This part holds a joint motor's stator, the rotor's rear bearing and a brake. Heights count rearward from the gear cover it stands on; angles from the motor leads, anticlockwise seen from the rear.
- Gear cover: 114 across, spigot 85 × 3.8, six M3 threads on a 104 circle, one at 0°.
- Stator: 85 × 23, at 10.3 to 33.3, bonded. Its end turns are 80.6 across and 5.5 long. The rotor runs 0.6 inside it.
- Bearing: 52 across, 7 wide, from 40.3, pushed forward by a 1 mm spring washer behind it.
- Brake: seated at 49.8, pilot 46.95 × 1.4, three M3 screws on a 70 circle, one at 0°, 3.2 Nm.
- A heat block stands on the rear face, with two M3 screws on an 86.6 circle at ±23°. It brings 10 W, and the brake 6 W.
- Leads leave at 0° and 150°, at 36.3, in bushes for 7 mm holes.
- The part passes a 120 bore. 400 a year.

With 0.6 between rotor and stator, the stator's bore and the bearing's seat must share one axis. Both are bored in one chucking: 85.06 for the stator and 52.03 for the bearing. The stator's bore runs out to the front face, so the cover's 85 spigot centres in it too.

Aluminium 6061 takes the motor's, brake's and heat block's warmth forward to the cover. The wall round the stator is 3.5, and the front flange is 114 across and 3.5 thick for the six screws.

A step to 82 stops the stator at 33.3 and still clears the end turns. The bearing's seat is 8 deep, for the ring and its spring, and the ring can slide in it. Behind it a 1.5 web with a 47 bore backs the spring and centres the brake. The rear wall is 9.5 thick, enough for M3 threads 5.5 and 6 deep.

The model, in build123d:

```python
"""Large stator carrier."""

import math
from types import SimpleNamespace as Sizes
from build123d import *

BOND = 0.06
EDGE = 0.5
G18, G14 = 9.73, 13.16  # ISO 228 pipe threads G1/8 and G1/4
PITCH = {3: 0.5, 4: 0.7, 5: 0.8, 6: 1, 8: 1.25, G18: 0.907, 10: 0.75, G14: 1.337, 23: 1}
CLEAR = {3: 3.4, 4: 4.5, 5: 5.5, 6: 6.6, 8: 9}
BALL_W = 7
SPRING_T = 1
CARRIER_FLANGE = 3.5
CARRIER_WALL = 9.5
COVER_SPIGOT = 3.8
RETAINER_L = 2.3
SHIM_T = 1
LEAD_HOLE = 7
FILLER_T = 0.5
CODE_L = 4
CODE_LIP = 1.5
CODE_INNER_L = 8
CODE_GAP = 0.4
CHIP_H = 0.9
STEADY_FLOAT = 1  # the end room on each side of the inner ring of the cable tube's bearing
PCB_T = 1.6
STANDOFF_L = 6
READER_LIFT, DRIVE_LIFT = SHIM_T + STANDOFF_L, STANDOFF_L
HEAT_SCREWS = (3, 86.6, 23, 30)
MOTOR_AT = 0
BRAKE_AT = 150
BUS = "+48V GND CANH STO_A +24V_BRAKE +48V GND CANL PE STO_B".split()
LARGE_DRIVE = Sizes(name="Large drive board", d=92, plug="MR60", socket_x=32, outlet=BUS)
EFFICIENCY = 0.75  # of the gears


def cartridge(**sizes):
    """The sizes of one joint, with the depth of each face."""
    j = Sizes(**sizes)
    j.seat = j.hub_t + j.outer_w  # the sensor's flange meets the casting
    j.cup_z = j.hub_t + j.inner_w
    j.spline_z = j.cup_z + j.cup_l
    j.waist_from, j.waist_to = j.seat + j.wall_t, j.spline_z - j.ring_t
    j.cover_z = j.spline_z + j.spline_w
    j.carrier_z = j.cover_z + j.cover_t
    j.front_z = j.carrier_z + COVER_SPIGOT - RETAINER_L - BALL_W
    j.stack_z = j.carrier_z + COVER_SPIGOT + 1 + j.winding
    j.lead_z = j.stack_z + j.stack + j.winding - 2.5
    j.rear_z = j.stack_z + j.stack + j.winding + 1.5
    j.brake_z = j.rear_z + CARRIER_WALL
    j.back_z = j.brake_z + j.brake_l
    j.reader_z = j.back_z + READER_LIFT
    j.drive_z = j.reader_z + PCB_T + DRIVE_LIFT
    j.code_z = j.reader_z - CHIP_H - CODE_GAP
    j.tail_z, j.tail_d = j.code_z - CODE_L, j.rear[0] - 1
    j.steady_z = j.code_z - CODE_INNER_L - STEADY_FLOAT - j.steady[2]
    j.tube_z = j.code_z - CODE_LIP - SHIM_T
    j.mouth_d, j.case_d = j.flange_d + 1, j.spline_d + 4
    j.sleeve_bore = max(j.case_d + 2 * FILLER_T, j.race_d + 3)
    j.amps = round(j.rated / j.ratio / EFFICIENCY / j.kt, 1)
    return j


LARGE = cartridge(
    name="Large", front_name="Large", size=32, ratio=160, gear_nm=281, tilt_nm=313, rated=255, peak=346, drive=LARGE_DRIVE,
    hub_name="Large", hub_d=92, hub_t=12, spigot_d=48, pilot_d=40, pin=(5, 12, 42), link_t=10,
    link=(6, 70, 8, 22), hub=(6, 70, 8, 16), race=(4, 104, 12, 25), cup=(8, 40, 8, 20), spline=(5, 100, 12, 25), mount=(5, 132, 8, 16), mount_pin=(5, 12),
    cam=(4, 41, 4, 20), carrier=(3, 104, 6, 8), brake=(3, 70, 3, 20),
    race_d=112, inner_d=84, seal=(96, 5), outer_w=18, inner_w=22.5, flange_d=143, flange_t=7, body_d=120, wall_t=8, waist=(91, 85), ring_t=8, windows=24, rib_t=14,
    teeth_d=81.3, cup_l=23.8, boss=(52, 26, 7), spline_d=110, spline_w=14, cover_t=9.5, front=(50, 65, BALL_W), rear=(40, 52, BALL_W),
    shaft_bore=29, tube=(22, 18), tube_seal=(32, 5), steady=(20, 32, BALL_W),
    stator_d=85, stack=23, winding=5.5, rim=2.2, air_d=63, magnet_bore=51, carrier_d=92, brake_d=80, brake_l=19, motor_nm=2.4, kt=0.112, brake_nm=3.2, lead="AWG14",
    grams=dict(outer=560, inner=640, spline=445, cup=178, cam=245, stack=291, windings=173, magnets=191, brake=420, disc=45))
FLIP = Rot(180, 0, 0)


def polar(r, angle):
    return r * math.cos(math.radians(angle)), r * math.sin(math.radians(angle))


def circle(pcd, count, z=0, way=1, clock=0):
    """Places on a screw circle, their z pointing out of the face."""
    return [Pos(*polar(pcd / 2, clock + k * 360 / count), z) * (Rot() if way > 0 else FLIP) for k in range(count)]


def radial(r, angle, z):
    return Rot(0, 0, angle) * Pos(r, 0, z) * Rot(0, 90, 0)


def holes(name, places, d, depth, kind="drill", through=True, bore=None, cone=0):
    """Like holes. kind: drill, tap, ream or flat; bore: (diameter, depth) of a counterbore; cone: a countersink's diameter."""
    core = round(d - PITCH[d], 1) if kind == "tap" else d - 0.2 if kind == "ream" else d
    beyond = 0 if through else 1.6 * PITCH[d] if kind == "tap" else 0.7 if kind == "ream" else 0
    return Sizes(name=name, places=places, d=d, depth=depth, kind=kind, through=through, bore=bore, cone=cone, core=core, drilled=depth + beyond)


def seat_depth(h):
    """A countersink in a drilled well begins on the drill's point."""
    return h.bore[1] + 0.3 * (h.bore[0] - h.cone)


def drills(patterns):
    """What the holes take away."""
    cutters = []
    for h in patterns:
        over = 1 if h.through else 0
        cutter = Solid.make_cylinder(h.d / 2, h.depth + over + 1, Plane.XY.offset(-h.depth - over))
        if h.drilled > h.depth:
            cutter += Solid.make_cylinder(h.core / 2, h.drilled, Plane.XY.offset(-h.drilled))
        if h.bore:
            cutter += Solid.make_cylinder(h.bore[0] / 2, h.bore[1] + 1, Plane.XY.offset(-h.bore[1]))
        if h.cone:
            over, floor = (0, seat_depth(h)) if h.bore else (2.5, 0)
            if h.bore:
                cutter += Solid.make_cone(h.cone / 2, h.bore[0] / 2, floor - h.bore[1], Plane.XY.offset(-floor))
            cutter += Solid.make_cone(h.d / 2, h.cone / 2 + over, (h.cone - h.d) / 2 + over, Plane.XY.offset((h.d - h.cone) / 2 - floor))
        cutters += [place * cutter for place in h.places]
    return cutters


def turning(start, outer, inner, edge=EDGE):
    """A stepped round piece: (diameter, z where it ends) outside and inside."""
    return Sizes(start=start, end=outer[-1][1], outer=outer, inner=inner, edge=edge)


def contour(t, way):
    """(radius, z) along the outside (way 1) or the bore (-1), with each standing edge chamfered."""
    steps, z0, points = t.outer if way > 0 else t.inner, t.start, []
    for k, (d, z1) in enumerate(steps):
        rise = [way * (d - steps[n][0]) / 2 if 0 <= n < len(steps) else 9 for n in (k - 1, k + 1)]
        a, b = (min(t.edge, v) if v > 0 and d else 0 for v in rise)
        points += [(d / 2 - way * a, z0), (d / 2, z0 + a), (d / 2, z1 - b), (d / 2 - way * b, z1)]
        z0 = z1
    return [p for p, q in zip(points, [(-1, 0)] + points) if math.dist(p, q) > 1e-6]


def half_section(points):
    return Face(Wire.make_polygon([(r, 0, z) for r, z in points]))


def profile(t):
    return half_section(contour(t, 1) + contour(t, -1)[::-1])


def heat_screw_places(z):
    return [Pos(*polar(HEAT_SCREWS[1] / 2, MOTOR_AT + side * HEAT_SCREWS[2]), z) for side in (1, -1)]


def stator_carrier_plan(j):
    end, wall = j.brake_z - j.carrier_z, (j.carrier_d - j.stator_d) / 2 + j.rim
    inner = [(j.stator_d + BOND, j.stack_z + j.stack), (j.stator_d - 2 * j.rim + 1.4, j.rear_z), (j.rear[1] + BOND / 2, j.rear_z + BALL_W + SPRING_T), (j.rear[1] - 5, j.brake_z)]
    return (turning(0, [(j.case_d, CARRIER_FLANGE), (j.carrier_d, end)], [(d, z - j.carrier_z) for d, z in inner], 0.3),
            [holes("cover screws", circle(*j.carrier[1:3], 0, -1, 60), CLEAR[3], CARRIER_FLANGE),
             holes("brake threads", circle(*j.brake[1:3], end), 3, 5.5, "tap", False),
             holes("leads", [radial(j.carrier_d / 2, angle, j.lead_z - j.carrier_z) for angle in (MOTOR_AT, BRAKE_AT)], LEAD_HOLE, wall)]
            + [holes("heat bridge threads", heat_screw_places(end), HEAT_SCREWS[0], 6, "tap", False)] * (j is LARGE))


j = LARGE

shape, patterns = stator_carrier_plan(j)
with BuildPart() as carrier:
    revolve(profile(shape), Axis.Z)
    add(drills(patterns), mode=Mode.SUBTRACT)

result = carrier.part
```
